Two small wheels pull a toy car along hard indoor floors. Their acetal rims would slip, so each gets a soft tread.

Interfaces, from the wheel's own axis and mid-plane:
1. The rim is 3.6 mm wide and roof-shaped: 16.0 mm across in the middle, falling at 9 degrees to 15.4 mm at each edge.
2. The wheel turns in a housing. Its ceiling is 10.1 mm above the axle. The slot that the wheel passes through leaves 0.35 mm beside the rim on one face and 0.4 mm on the other. It is 19.2 mm long, centred under the axle, and its upper edge lies 2.8 mm below the axle.
3. The fitted wheel should be 19 to 20 mm across.

Each wheel carries about 1.25 N and turns at 345 rpm. Against a wall it must slip without harm or marks on the floor, and the tread must not creep off sideways while the drive unit swings round. It is put on by hand, without glue.

400,000 a year.

Grip without glue means a ring that is stretched on. I use black TPE: it grips hard floors, and it runs on the same moulding machines as other plastics, with no curing.

The ring is moulded 0.6 mm smaller inside than the rim, 15.4 mm at the middle, which is a stretch of 4%. The bore has the same roof shape as the rim, so the tread has to climb the ridge before it can leave sideways. No flanges are needed, and the slot has no room for them.

It is 3.6 mm wide, level with the rim's faces, and 1.9 mm thick in the middle. As moulded it measures 19.2 mm outside. Stretched, it grows to about 19.7 mm, which leaves roughly 0.2 mm under the ceiling. At the slot's upper edge the wheel is 18.9 mm long, which leaves only about 0.15 mm at each end. Both gaps are tight, and to be checked on first samples.

The outer edges are rounded by 1.2 mm, so the wheel scrubs more easily as the unit turns on the spot. The hollow bore is an undercut, but the ring is soft enough to be stripped off its core.

The part in CadQuery (millimetres):

```python
"""Drive tyre."""

import math
import cadquery as cq

DRIVE_WHEEL_D = 19.2
DRIVE_WHEEL_Y = (7.7, 11.3)
DRIVE_WHEEL_W, DRIVE_RIM_D, DRIVE_RIM_SLOPE, DRIVE_TYRE_STRETCH = DRIVE_WHEEL_Y[1] - DRIVE_WHEEL_Y[0], 16, 9, 0.6


def drive_rim(d):
    """Its ridge keeps the tyre on."""
    half = DRIVE_WHEEL_W / 2
    edge = d / 2 - half * math.tan(math.radians(DRIVE_RIM_SLOPE))
    return (
        cq.Workplane("XZ")
        .polyline([(0, -half), (edge, -half), (d / 2, 0), (edge, half), (0, half)])
        .close()
        .revolve(360, (0, 0), (0, 1))
    )


def make_drive_tyre():
    """As moulded; it is stretched onto its wheel."""
    return (
        cq.Workplane("XY")
        .cylinder(DRIVE_WHEEL_W, DRIVE_WHEEL_D / 2)
        .edges("%CIRCLE")
        .fillet(1.2)
        .cut(drive_rim(DRIVE_RIM_D - DRIVE_TYRE_STRETCH))
    )


result = make_drive_tyre()
```
